Between a lithium-ion cell's metal can and the copper on the underside of the circuit board above it, something must prevent a short circuit, even at the can's edges. With the cell's centre as datum, the can measures 42 mm in x and 59 mm in y; 2.2 mm metal spigots come down through the board at (-23.5, 29.7), (23.5, 28.5) and (23.5, -25), and the cell's connections rise past its -y end between x -13.5 and 8.1, their near faces at y -29.9. No more than 0.2 mm of height is free, the material must meet UL 94 V-0 and serve at 40 °C, and 50,000 are needed a year.

Flame-retardant polycarbonate film, 0.15 mm thick, insulates within the height allowed. It is cut with an etched flexible die and has adhesive on the board's side, so it covers the copper before the cell arrives.

The sheet measures 43.6×60.6 mm and stands 0.8 mm out beyond the can, which guards the can's edges. More width would bring it close to the spigots; as drawn, it clears them by 0.6 mm. At the -y end the full overhang would foul the connections. One shallow notch, 23.4 mm wide, cuts it back to 0.2 mm there and leaves another 0.2 mm to the connections. A single notch for all of them keeps the die plain, and the sheet's corners are rounded to 1 mm. The notch is only 0.6 mm deep: a steel rule, some 0.7 mm thick and true to about 0.25 mm, could neither form that step nor keep the 0.2 mm gaps, whereas an etched die holds about 0.1 mm.

CAD program (FreeCAD, mm):

```python
"""Insulator."""

import FreeCAD as App
import Part
from FreeCAD import Vector

PLAY = 0.2
CELL_W = 42
CELL_L = 59
SHEET_R = 1
INSULATOR_T, INSULATOR_LAP = 0.15, 0.8  # stands out beyond the cell
NOTCH_X = -3
NOTCH_W = 23.4

# lets the tabs and the thermistor's lead pass
notch = Part.makeBox(
    NOTCH_W,
    INSULATOR_LAP,
    INSULATOR_T,
    Vector(NOTCH_X - NOTCH_W / 2, -CELL_L / 2 - PLAY - INSULATOR_LAP, 0),
)

width = CELL_W + 2 * INSULATOR_LAP
length = CELL_L + 2 * INSULATOR_LAP
insulator = Part.makeBox(width, length, INSULATOR_T, Vector(-width / 2, -length / 2, 0))
upright = [e for e in insulator.Edges if abs(e.tangentAt(e.FirstParameter).z) > 0.9]
insulator = insulator.makeFillet(SHEET_R, upright).cut(notch)

result = insulator
Part.show(result)
```
